- Carries a lift motor at the tip of a drone's hollow arm, and the motor's speed controller.
- Datum: motor axis on the mounting face; x outboard, y aft, z up.
- Motor: 44.7 mm across, four M3 threads 5.5 mm deep on a 25 mm circle; the shaft's end needs a little room below.
- Arm spar: carbon tube, 11.9 mm, ending at (-33, -4, -9.5). Going inboard it runs 15.6° aft and 7.8° down.
- Arm skins: ABS, ending about 53 mm inboard; section 60 x 15 mm. Against the spar they grow 0.6 mm and shrink 1.6 mm.
- Supply and signal wires come out of the arm ahead of the spar, in a bundle of about 7 mm.
- Controller: 41 x 25 x 9 mm, on a 6 mm foam cushion under the seat; it needs the propeller's draught. The wires enter its 9 mm supply plug from above, at (-39.5, -12.8, -19.5).
- Load: 28 N up, 0.6 N m about the axis.
- 40 a year, for -35 to +40 °C.

An aerofoil has to turn into a level motor face here, with a slanted spar bore and a curved wire duct inside. Sintered PA12 can do all of that in one piece.

The spar is bonded over its last 21 mm and crossed by a 3 mm pin. The thrust acts 43 mm from the middle of that grip: 28 × 43 = 1,200 N mm, and 6 × 1,200 / (12 × 21²) = 1.4 MPa on the nylon.

A spigot reaches 28 mm into the arm, only behind the spar, because the wires run ahead of it. The skins slide on it unglued and stop 0.9 mm short of the shoulder, which covers their growth.

The floor under the motor is 5.5 mm. With a 0.5 mm washer an M3 x 10 screw enters the motor by 4 mm. The screw heads sit in deep bores from below. The flat underside takes the controller on two cable ties, out in the draught, and a 7.8 mm duct leads the wires down to it.

CAD program (CadQuery, mm):

```python
"""Port motor seat."""

import math
import cadquery as cq

NOSE_UP = 10
AIRFRAME = cq.Location((0, -55, 268)) * cq.Location((0, 0, 0), (1, 0, 0), -NOSE_UP)
MOTOR_X, MOTOR_Z = 450, 290  # mounting faces of the front motors
BOND = 0.2  # glue line
SEAM = BOND / 2
ARM_ROWS = [(35, 3, 200, 11.5, 11.5), (70, -4, 173, 11, 11), (110, -12, 148, 10.5, 10.5), (170, -22, 121, 9.5, 9.5),
            (280, -44, 93, 8.5, 8.5), (410, -75, 57, 7.5, 7.5)]
ARM = cq.Location((0, 106, -7.5)) * cq.Location((0, 0, 0), (0, 1, 0), -2.8) * cq.Location((0, 0, 0), (1, 0, 0), -8)
FOIL_SKIN = 1.0
TRAILING_EDGE = 0.6  # half its thickness


def through(rows, x):
    """The row at x, on curves that pass through all the rows and never overshoot them."""
    i = min(max(sum(r[0] <= x for r in rows) - 1, 0), len(rows) - 2)
    step = rows[i + 1][0] - rows[i][0]
    t, out = (x - rows[i][0]) / step, []
    for c in range(1, len(rows[0])):
        rates = [(b[c] - a[c]) / (b[0] - a[0]) for a, b in zip(rows, rows[1:])]
        slopes = [rates[0], *(2 * p * q / (p + q) if p * q > 0 else 0 for p, q in zip(rates, rates[1:])), rates[-1]]
        out.append((1 + 2 * t) * (1 - t) ** 2 * rows[i][c] + t * t * (3 - 2 * t) * rows[i + 1][c]
                   + t * (1 - t) * step * ((1 - t) * slopes[i] - t * slopes[i + 1]))
    return out


def curve(points):
    return cq.Edge.makeSpline([cq.Vector(p) for p in points], parameters=list(range(len(points))))


def closed(edge):
    """The edge, and a straight line from its end back to its start."""
    return cq.Wire.assembleEdges([edge, cq.Edge.makeLine(edge.endPoint(), edge.startPoint())])


def foil_z(u, height):
    """Height of a four-digit aerofoil at the share u of its chord."""
    u = min(max(u, 0), 1)
    return 10 * height * (0.2969 * math.sqrt(u) - 0.126 * u - 0.3516 * u ** 2 + 0.2843 * u ** 3 - 0.1036 * u ** 4) + TRAILING_EDGE * u


def foil_side(rows, x, side, inset=0.0):
    """Points from leading to trailing edge on the upper (1) or lower (-1) face; with inset, on the inside of a skin that thick."""
    lead, chord, *heights = through(rows, x)
    height = heights[side < 0]
    turns = [math.pi * k / 16 for k in range(17)]

    def z(y):
        return min(foil_z((y + inset * math.cos(t)) / chord, height) - inset * math.sin(t) for t in turns)

    def runs_out(inner, outer):
        for _ in range(24):
            middle = (inner + outer) / 2
            inner, outer = (middle, outer) if z(middle) > 0 else (inner, middle)
        return inner

    first, last = (runs_out(0.3 * chord, 0), runs_out(0.3 * chord, chord)) if inset else (0, chord)
    places = [first + (last - first) * (1 - math.cos(t / 2)) for t in turns]
    return [cq.Vector(x, lead + y, side * z(y)) for y in places]


def foil_section(rows, x, inset=0.0):
    upper, lower = foil_side(rows, x, 1, inset), foil_side(rows, x, -1, inset)
    if not inset:
        return closed(curve(lower[::-1] + upper[1:]))
    upper, lower = upper[1:-1], lower[1:-1]
    return cq.Wire.assembleEdges([curve(upper), cq.Edge.makeLine(upper[-1], lower[-1]),
                                  curve(lower[::-1]), cq.Edge.makeLine(lower[0], upper[0])])


def spaced(first, last, count):
    return [first + (last - first) * k / (count - 1) for k in range(count)]


def foil(rows, stations, inset=0.0):
    """A length of arm or wing as a solid; with inset, what fits inside its skins."""
    return cq.Solid.makeLoft([foil_section(rows, x, inset) for x in stations])


def rod(start, end, diameter):
    return cq.Solid.makeCylinder(diameter / 2, (end - start).Length, start, end - start)


def box(x0, x1, y0, y1, z0, z1):
    return cq.Workplane("XY", origin=(x0, y0, z0)).box(x1 - x0, y1 - y0, z1 - z0, centered=False)


def moved(place, point):
    return cq.Vector((place * cq.Location(point)).toTuple()[0])


def bore(origin, diameter, below, above):
    """A round bar along z through the origin."""
    return rod(origin - cq.Vector(0, 0, below), origin + cq.Vector(0, 0, above), diameter)


ARM_JOINT = 64
ARM_SKIN_TO = 398
ARM_SPAR_D = 12
ARM_SPAR_TO = 418
ARM_SPAR_Y = 48
ARM_SWEEP = 16.8
ARM_WAY = cq.Vector(math.cos(math.radians(ARM_SWEEP)), -math.sin(math.radians(ARM_SWEEP)), 0)
ARM_PLUG_Y = 23
SEAT = cq.Location((MOTOR_X, 0, MOTOR_Z))
ARM_IN_SEAT = SEAT.inverse * AIRFRAME * ARM
SEAT_ROWS = [(-30, -17, 27, -17), (0, -17, 20, -12), (16, -16, 17, -11), (23, -6, 8, -10)]  # x, front, back, underside
SEAT_FLOOR = 5.5
SEAT_PIN_X = 409
SEAT_BOTTOM, CUSHION_T, TIE_BRIDGE = -18, 6, 1.6
ESC_Z = SEAT_BOTTOM - CUSHION_T
ESC_W = 25
TIES = (-19, 0)
ESC_INLET = (-39.5, -12.8, -2.5)
ESC_PLUG_L = 7
TIE_W, TIE_T = 2.5, 1
MOTOR_HOLES = 25
MOTOR_SCREWS = [(MOTOR_HOLES / 2 * math.cos(math.radians(a)), MOTOR_HOLES / 2 * math.sin(math.radians(a))) for a in (45, 135, 225, 315)]
CLEAR_M3 = 3.4


def arm_line(x, y_at_joint=ARM_SPAR_Y):
    """The point at station x on a line along the arm's spar."""
    return cq.Vector(ARM_JOINT, y_at_joint, 0) + ARM_WAY * ((x - ARM_JOINT) / ARM_WAY.x)


def arm_plane(x, y_at_joint=ARM_SPAR_Y):
    """Square to the spar there, with z outboard."""
    return cq.Plane(arm_line(x, y_at_joint), cq.Vector(0, 0, 1).cross(ARM_WAY), ARM_WAY)


def arm_wires(x):
    """The middle of the three wires that run ahead of the spar."""
    return arm_line(x) - cq.Vector(0, through([(ARM_JOINT, ARM_SPAR_Y - ARM_PLUG_Y), (170, 19), (280, 14), (ARM_SKIN_TO, 13.2)], x)[0], 0)


def seat_section(x, front, back, underside):
    """Blunt in front and flat above and below, with as many points as the arm's section."""
    shares = [1 - math.cos(math.pi * k / 32) for k in range(17)]
    full = [(1 - (1 - min(u / 0.25, 1)) ** 3) ** (1 / 2.4) for u in shares]
    mid, high = (underside + 0.6) / 2, (0.6 - underside) / 2
    upper, lower = ([(x, front + (back - front) * u, mid + side * high * f) for u, f in zip(shares, full)] for side in (1, -1))
    return closed(curve(lower[::-1] + upper[1:]))


def seat_wires():
    """The corners of the wires' way from inside the arm down to the speed controller's plug."""
    inside, seam = (moved(ARM_IN_SEAT, arm_wires(x)) for x in (ARM_SKIN_TO - 20, ARM_SKIN_TO))
    plug = cq.Vector(ESC_INLET) + cq.Vector(0, 0, ESC_Z + ESC_PLUG_L)
    return [inside, cq.Vector(plug.x, plug.y, seam.z + 1.3), plug]


def make_motor_seat():
    seam, wires = ARM_SKIN_TO + SEAM, seat_wires()
    corners = [arm_line(x) + cq.Vector(0, y, 0) for x, y in ((360, 4), (seam, 4), (seam, -30), (360, -30))]
    spigot = cq.Workplane(obj=foil(ARM_ROWS, spaced(ARM_SKIN_TO - 28, seam + 1, 3), FOIL_SKIN + BOND)).cut(
        cq.Workplane("XY", origin=(0, 0, -10)).polyline([(p.x, p.y) for p in corners]).close().extrude(20)
    )
    body = cq.Solid.makeLoft(
        [foil_section(ARM_ROWS, seam).moved(ARM_IN_SEAT), *(seat_section(*row) for row in SEAT_ROWS)], True
    )
    # the flat that the speed controller is tied to
    flat = (
        cq.Workplane("XY", origin=(-6, 0, SEAT_BOTTOM))
        .box(40, ESC_W + 2, 10, centered=(True, True, False))
        .edges("|Z")
        .fillet(2)
    )
    seat = (
        cq.Workplane(obj=body)
        .union(spigot.val().moved(ARM_IN_SEAT))
        .union(flat)
        .cut(box(-45, 30, -30, 40, 0, 5))
        .cut(box(-44, 30, -ESC_W / 2 - 0.5, ESC_W / 2 + 0.5, SEAT_BOTTOM - 10, SEAT_BOTTOM))
    )

    half = TIE_W / 2 + 0.4
    under = SEAT_BOTTOM + TIE_BRIDGE
    over = under + TIE_T + 0.6
    for x in TIES:
        tie = box(x - half, x + half, -ESC_W / 2 - 2.5, ESC_W / 2 + 2.5, over - 13, over).cut(
            box(x - half, x + half, -ESC_W / 2, ESC_W / 2, under - 13, under)
        )
        seat = seat.cut(tie)

    seat = (
        seat.copyWorkplane(cq.Workplane(cq.Plane((0, 0, SEAT_BOTTOM), (1, 0, 0), (0, 0, -1))))
        .pushPoints(MOTOR_SCREWS)
        .cboreHole(CLEAR_M3, 2 * 3.7, -SEAT_BOTTOM - SEAT_FLOOR)
    )
    seat = seat.copyWorkplane(cq.Workplane("XY")).hole(9, 2)  # room under the end of the motor's shaft
    seat = seat.cut(cq.Workplane("XY").box(5, 3, 8).rotate((0, 0, 0), (0, 0, 1), -35).translate((21, -11, -6)))

    pin = arm_line(SEAT_PIN_X)
    for b in (rod(arm_line(360), arm_line(ARM_SPAR_TO), ARM_SPAR_D + BOND), bore(pin, 3.1, 7, 15), bore(pin + cq.Vector(0, 0, 7.2), 5, 0, 8)):
        seat = seat.cut(cq.Workplane(obj=b.moved(ARM_IN_SEAT)))

    ahead = (wires[1] - wires[0]).normalized()
    path = cq.Edge.makeTangentArc(wires[1] - ahead * 15, ahead, wires[2] - cq.Vector(0.5, 0.6, 2))
    seat = seat.cut(
        cq.Workplane(cq.Plane(path.startPoint(), normal=path.tangentAt(0))).circle(3.9).sweep(path)
    )

    # lightens the spigot
    slot = cq.Workplane(arm_plane(ARM_SKIN_TO - 32, ARM_SPAR_Y + 15.5)).slot2D(13, 5).extrude(34)
    return seat.cut(cq.Workplane(obj=slot.val().moved(ARM_IN_SEAT)))


result = make_motor_seat()
```
